A drone's sprung landing leg hangs from this block, which passes its load to a 4.76 mm cross beam; 240 are needed a year, half of them for mirrored places. From the beam's face and the block's inner end, the leg's M8 bolts come up 26 mm behind the beam at 16 and 60 mm, through spacers 25 and 40 mm across; M8 screws come through the beam at 22, 42, 88 and 108 mm, on a line 10 mm above the underside, and a strut is held to the inner end by M6 screws 8 and 44 mm behind the beam, at the same height. The leg yields at 3,250 N up on its foot, 243 mm outboard of the beam screws' middle, and until then the block must hold, as it must when a landing drags the foot fore or aft with 1,070 N, 400 mm from the leg's bolts.

The leg should give first, so the block is sized by the leg's yield load. That makes 3,250 N x 243 mm = 790 N m about the four beam screws. The worst carries 790 x 43 / 4,756 + 0.8 = 7.9 kN in shear, within an M8 of class 10.9.

I mill the block from 7075, 118 long and 20 high. A dragged foot is estimated to bring about 430 MPa near the outer leg bolt, still to be tested; 6061 would yield at 276.

The plan follows the load. It is 52 mm wide where the strut seats, 46 under the outer spacer, which backs the 40 mm rim but for a sliver at the step, and a 16 mm tongue for the two outer screws. The two inner screw holes are blind at 19.5 mm, because the first would otherwise run into a leg bolt.

All side holes lie at mid-height and the leg's holes go through, so the block turned upside down fits the other side.

The part in CadQuery (millimetres):

```python
"""Leg block."""

import cadquery as cq

LEG_BOLTS = (16, 60)
LEG_BLOCK = (118, 20)
BLOCK_WIDTH = 52
OUTER_SPACER_D = 40  # the outer spacer's rim keeps a leg from rolling when its foot is dragged
BLOCK_SEAT = (BLOCK_WIDTH + OUTER_SPACER_D) / 2
LEG_BLOCK_SCREWS = (22, 42, 88, 108)
BLOCK_BACK, BLOCK_ROUND = ((20, BLOCK_WIDTH), (28, BLOCK_SEAT), (72, BLOCK_SEAT), (82, 16), (LEG_BLOCK[0], 16)), (3, 8)  # it steps in from the link's seat to the leg's, and to a tongue; outside and inside corners
LINK_SCREWS = (8, 44)


def drill_leg_block(block):
    """The inner screws' holes are blind, and those in the tongue go through."""
    high = LEG_BLOCK[1]
    for at, depth in zip(LEG_BLOCK_SCREWS, (19.5, 19.5, 21, 21)):
        block = block.cut(cq.Workplane("XZ", origin=(at, 0, high / 2)).circle(8 / 2).extrude(-depth))
    bolts = cq.Workplane("XY").pushPoints([(at, BLOCK_WIDTH / 2) for at in LEG_BOLTS]).circle(8 / 2).extrude(high)
    links = cq.Workplane("YZ", origin=(0, 0, high / 2)).pushPoints([(at, 0) for at in LINK_SCREWS]).circle(6 / 2).extrude(15)
    return block.cut(bolts).cut(links)


def make_leg_block():
    """x outward along the leg's flange, y aft from the beam. Turned upside down, one block serves the other side."""
    long, high = LEG_BLOCK
    block = (
        cq.Workplane("XY")
        .polyline([(0, 0), (long, 0), *BLOCK_BACK[::-1], (0, BLOCK_WIDTH)])
        .close()
        .extrude(high)
    )
    for radius, points in zip(BLOCK_ROUND, (BLOCK_BACK[::2], BLOCK_BACK[1::2])):
        corners = [block.edges(cq.selectors.NearestToPointSelector((x, y, high / 2))).val() for x, y in points]
        block = block.newObject(corners).fillet(radius)
    return drill_leg_block(block)


result = make_leg_block()
```
